- Datum: outer face of a strain wave reducer's flange, on its axis; z outward.
- The part closes the reducer, holds its input shaft's main bearing and keeps the grease in. Coolant mist may reach the outside.
- Reducer: flange 107 across, centring bore 72 with its floor at z = −2.7, and an O-ring in the face round the bore.
- Ten M5 screws on a 96 circle pass through part and flange into the casting, at about 10 kN each. Heads are 8.5 across and 5 high.
- Shaft: 12 mm, up to 5,000 rpm. Bearing 12 × 24 × 6 from z = −2.5 to 3.5, put in from the reducer's side; shaft seal 12 × 22 × 7 outside it.
- A pulley turns from z = 11.5. Its 9 mm belt starts at z = 12.5, runs out over the screw ring and pulls with up to 160 N.
- 250 a year.

The bearing must run true to the reducer, so I turn the 71.97 spigot and the bearing seat in one setting. C45 suits the screws: 10 kN on an M5 head's 33 mm² is about 300 MPa, which would sink into aluminium. It is blackened.

The spigot is 2.5 long and stops 0.2 short of the bore's floor. The bearing goes in from below against a shoulder at z = 3.5. Above it a 22 mm bore takes the seal, in a 34 mm boss that ends at z = 11, half a millimetre under the pulley.

The belt decides the thickness. The middle is 7 thick, but at the screw ring that would put the heads at 12, only 0.5 under the belt. I thin the rim to 4 outside a diameter of 85. The heads then end at 9 and clear the belt by 3.5.

CAD program (FreeCAD, mm):

```python
"""Shoulder input cover."""

import math
import FreeCAD as App
import Part
from FreeCAD import Vector

LEAD = 0.5  # lead-in chamfer
SLIP, PRESS = 0.03, 0.008  # off a spigot that slides in; off a bearing's seat (M7)
CLEAR = {2.5: 2.9, 3: 3.4, 4: 4.5, 5: 5.5, 6: 6.6, 8: 9, 10: 11}

# Cup
OD, PCD, SCREWS, SCREW = 107, 96, 10, 5
CUP_SPIGOT = 72

# Main bearing and shaft seal
MAIN_OD, MAIN_WIDTH = 24, 6
SEAL_OD = 22

# Input cover
SPIGOT, RIM, COVER, BOSS = 2.5, 4, 7, 11
BOSS_D = 34


def polar(radius, angle, z=0):
    return Vector(radius * math.cos(math.radians(angle)), radius * math.sin(math.radians(angle)), z)


def ring(pcd, count, first=0, z=0):
    return [polar(pcd / 2, first + 360 * k / count, z) for k in range(count)]


def broken(profile):
    """The corners of a profile as one point or a chamfer's two. A corner (radius, z, size) has a chamfer."""
    points = []
    for before, (r, z, *edge), after in zip(profile[-1:] + profile[:-1], profile, profile[1:] + profile[:1]):
        here = Vector(r, 0, z)
        if edge:
            a, b = [(Vector(p[0], 0, p[1]) - here).normalize() for p in (before, after)]
            points += [here + a * edge[0], here + b * edge[0]]
        else:
            points.append(here)
    return points


def half_section(profile):
    """The face in XZ that a turned piece is revolved from."""
    points = broken(profile)
    return Part.Face(Part.makePolygon(points + points[:1]))


def input_cover_profile():
    """The main bearing goes in from below; the bore above its shoulder takes the shaft seal. A thin rim keeps the screw heads clear of the belt."""
    bore, throat, shoulder, step = (MAIN_OD - PRESS) / 2, SEAL_OD / 2, MAIN_WIDTH - SPIGOT, PCD / 2 - SCREW - 0.5
    spigot = (CUP_SPIGOT - SLIP) / 2
    return [(bore, -SPIGOT, LEAD), (spigot, -SPIGOT, LEAD), (spigot, 0), (OD / 2, 0, LEAD), (OD / 2, RIM, LEAD),
            (step, RIM), (step, COVER, LEAD),
            (BOSS_D / 2, COVER), (BOSS_D / 2, BOSS, LEAD), (throat, BOSS, 0.3), (throat, shoulder), (bore, shoulder)]


cover = half_section(input_cover_profile()).revolve(Vector(0, 0, 0), Vector(0, 0, 1), 360)

# Clearance holes through the rim
holes = [Part.makeCylinder(CLEAR[SCREW] / 2, RIM + 2, at) for at in ring(PCD, SCREWS, z=-1)]
cover = cover.cut(holes)

result = cover
Part.show(result)
```
